- Carries one end of a removable tube tray and turns it at 20 rpm.
- Datum: motor-side face of the shaft's only bearing; distances positive toward the tray.
- Bearing: bore 12 mm, width 5 mm, inner ring 14.9 mm outside. The housing beyond it has a 12.6 mm hole up to 7.5.
- Coupling hub: bore 6 mm, from -10.5 to -3, with one M4 set screw.
- Tray hub: a channel open below, 12.3 mm wide, from 12 to 28. Its roof lies 1 mm below the axis. An M4 x 10 thumb screw at 23 comes from below, through the shaft, into a 5 mm insert above that roof; its collar is 8 mm across.
- Loads: 30 N across the axis; 2 N m if the motor stalls.
- The exposed end is wiped with ethanol.
- 3,000 a year.

Stainless steel 316 stands the wiping without plating. The shaft is turned from bar, then three flats are milled and one hole is drilled. It is 37.5 mm long.

A collar 14 mm across stops the bearing and stays inside the 14.9 mm inner ring. The 12.01 mm journal is a light press in it. Beyond the housing's hole the shaft drops to 11.8 mm, so the bearing slides freely up to the journal.

The tray end is a tang between two flats, 1 and 5.5 mm below the axis. The tray rests on the upper flat and the thumb screw's collar bears on the lower. At 4.5 mm thick, the tang leaves 5.5 mm of the 10 mm screw for the insert. The cross hole is 4.5 mm, for clearance.

The tail is 5.98 mm across, with a flat for the set screw. Taken as a 5.5 mm round, a stall gives 16 × 2,000 / (π × 5.5³) ≈ 61 MPa in shear, well within this steel.

CAD program (build123d, mm):

```python
"""Drive shaft. Along z from the tail that takes the coupling; +x is down. The brief's datum lies at z = 10. Names that end in _X are places along the shaft, on a scale where that datum is -119. The tray sits on the tang's upper flat, the thumb screw's head on the lower."""

from build123d import *

DRIVE_NOSE_X = -111.5
MOTOR_SHAFT = 6
MOTOR_FLAT = 2.5
DRIVE_BEARING, DRIVE_LIP = (12, 14.9, 21, 5), 2.5  # 6801-2RS: bore, inner ring, outside, width
DRIVE_BEARING_X, JOURNAL_D = DRIVE_NOSE_X - DRIVE_LIP - DRIVE_BEARING[3], DRIVE_BEARING[0] + 0.01  # within k6
SHAFT_X, SHAFT_L, TAIL_D, TAIL_L, SHOULDER_D, CHAMFER = -129, 37.5, MOTOR_SHAFT - 0.02, 7.5, 14, 0.4
TANG_D = 11.8
TANG_FLATS = (1, 5.5)
FLAT_START = 0.3
THUMB_X = -96
THUMB_CLEAR = 4.5
TRAY_X = 34
HUB_END = 141
UP = (Align.CENTER, Align.CENTER, Align.MIN)

shoulder, tang = DRIVE_BEARING_X - SHAFT_X, TRAY_X - HUB_END - FLAT_START - SHAFT_X
with BuildPart() as shaft:
    Cylinder(TAIL_D / 2, TAIL_L, align=UP)
    with Locations((0, 0, TAIL_L)):
        for d, end in ((SHOULDER_D, shoulder), (JOURNAL_D, DRIVE_NOSE_X - SHAFT_X), (TANG_D, SHAFT_L)):
            Cylinder(d / 2, end - TAIL_L, align=UP)
    for z in (0, TAIL_L, shoulder, SHAFT_L):
        chamfer(shaft.edges().filter_by_position(Axis.Z, z, z).sort_by(SortBy.RADIUS)[-1], CHAMFER)
    for x, z, side, way in ((TANG_FLATS[0], tang, Align.MAX, Align.MIN), (TANG_FLATS[1], tang, Align.MIN, Align.MIN), (MOTOR_FLAT, TAIL_L - FLAT_START, Align.MIN, Align.MAX)):
        with Locations((x, 0, z)):
            Box(TANG_D, SHOULDER_D, SHAFT_L, align=(side, Align.CENTER, way), mode=Mode.SUBTRACT)
    with Locations(Location((0, 0, THUMB_X - SHAFT_X), (0, 90, 0))):
        Hole(THUMB_CLEAR / 2)

result = shaft.part
```
